A toy robot's hollow plastic head has a face opening 20.5 mm wide and 21 mm high, and this part fills it from behind with the printed face. Measured from the opening's centre, the hollow runs from 16.1 mm below, where a tin strip closes it after fitting, to 16.9 mm above; at mid-height it is 32.4 mm wide, and 13.8 mm deep from the opening's lip to the back wall. That lip is only about 1.4 mm wide at each side, the face must withstand a child's finger without dropping out of place, nothing that holds it may show from the front, and 200,000 are needed a year.

The face is a thin printed panel that the head itself can trap, so it needs no fastener. I stamp it from 0.5 mm tinned DC01, which takes print as flat sheet and folds cleanly.

The field is 24 mm wide, so it overlaps the opening by 1.75 mm at each side and covers the narrow lip. It is 32.8 mm high in a room of 33.0 mm, so it can hardly rise or drop.

Depth is what remains to be held. At mid-height a band 10 mm high runs out to both sides, and its ends are bent back as wings. They reach 13.45 mm into the 13.8 mm room, so a push on the face soon meets the back wall. Outside the wings the part measures 31.8 mm, which centres it in the 32.4 mm hollow. The bends have an inner radius of 0.4 mm, 0.8 times the thickness, which DC01 takes without cracking, and the wings' far corners are rounded for sliding in.

The finger sets the thickness and the height of the band. A push of 20 N puts 10 N on each wing, 3.65 mm outside the field's edge. That is 36.5 N mm on the band, or 88 MPa, and 157 N mm on the middle of the field, or 115 MPa, both below the 140 MPa at which the softest DC01 yields. On a band 6 mm high and 0.2 mm thick the same push would put 950 MPa, while DC01 yields at 280 MPa at most, so the face would fold into the head.

The part in CadQuery (millimetres):

```python
"""Face plate. Two wings reach the back of the head and keep the face behind its opening.
The origin is the middle of the printed front, 0.4 mm above the opening's centre; y is upright and z points to the back of the head."""

import cadquery as cq

FRONT = -21.5
BACK_TOP = 13
CHEST_Z = 131
TOP_Z = 135
STRIP_END = 5
HEAD_WALL = 1.1
HEAD_W = 35
HEAD_TOP_Z = 168
FACE_Y = -2
FACE_FIELD_W, FACE_WING_H = 24, 10
SHEET_T = 0.5
SHEET_R = 0.4
STRIP_SLOPE = (TOP_Z - CHEST_Z) / (STRIP_END - FRONT)


def strip_z(y):
    """The top of the chest plate's shoulder strip."""
    return CHEST_Z + (y - FRONT) * STRIP_SLOPE


FACE_PLATE_W = HEAD_W - 2 * HEAD_WALL - 1
FACE_PLATE_Z = (strip_z(FACE_Y) + 0.1, HEAD_TOP_Z - HEAD_WALL - 0.1)

height = FACE_PLATE_Z[1] - FACE_PLATE_Z[0]
depth = SHEET_T + SHEET_R + BACK_TOP - HEAD_WALL - FACE_Y - 1.35

field = (
    cq.Workplane("XY")
    .box(FACE_FIELD_W, height, SHEET_T, centered=(True, True, False))
    .edges("|Z")
    .fillet(1)
)

# The wings and the strip between them are one bent channel.
inside = (
    cq.Workplane("XY", origin=(0, 0, SHEET_T))
    .box(FACE_PLATE_W - 2 * SHEET_T, FACE_WING_H + 2, depth, centered=(True, True, False))
    .edges("|Y and <Z")
    .fillet(SHEET_R)
)
wings = (
    cq.Workplane("XY")
    .box(FACE_PLATE_W, FACE_WING_H, depth, centered=(True, True, False))
    .edges("|Y and <Z")
    .fillet(SHEET_R + SHEET_T)
    .cut(inside)
    .edges("|X and >Z")
    .fillet(1)
)

result = field.union(wings)
```
